A knob is wanted for the loose lid of a pellet hopper. The operator lifts the lid off with one hand, several times a day, while holding a scoop or sack in the other.

The lid is polished stainless 304, 1 mm thick, 348 mm across and flat in the middle, with one 5.5 mm hole at its centre. It weighs about 0.85 kg. An M5 x 6 button screw comes up through the hole from inside; its thread must not break through the top, where dust would gather. Plastic dust and hands are all that the knob meets. One per machine makes 120 a year.

Lifting 0.85 kg needs little strength, so the grip decides the shape. A foot 24 mm across and 5 mm high carries a disc of 56 mm. The disc overhangs the foot by 16 mm all round. Its rim stands 7 mm above the lid, so only the fingertips get under it, which is enough for this weight. Its upper edge is rounded to 2 mm. Its lower edge, which the fingertips pull on at every lift, is rounded to 1 mm: left sharp, it would be a corner of about 97° that bites into them.

The screw passes 1 mm of lid and has 5 mm left for the knob. The M5 hole is 7.6 mm deep in a total height of 11, so it stays blind and the top is closed. The foot spreads the screw's clamping over the thin lid.

Stainless 304 matches the lid and needs no coating that could chip into the pellets. The knob is turned from a sawn blank, tapped and polished. A moulded knob would need a tool that 120 a year don't repay.

The part in CadQuery (millimetres):

```python
"""Lid knob."""

import cadquery as cq

KNOB_D = 56
KNOB_H = 11

# An outline in (radius, z), to revolve about Z.
knob = (
    cq.Workplane("XZ")
    .polyline([(0, 0), (12, 0), (12, 5), (KNOB_D / 2, 7), (KNOB_D / 2, KNOB_H), (0, KNOB_H)])
    .close()
    .revolve(360, (0, 0, 0), (0, 1, 0))
    .faces(">Z")
    .edges()
    .fillet(2)
    .faces("%CONE")
    .edges(">Z")  # the rim's lower edge, which the fingertips pull on
    .fillet(1)
)

bore = cq.Workplane("XY").circle(5 / 2).extrude(7.6)

result = knob.cut(bore)
```
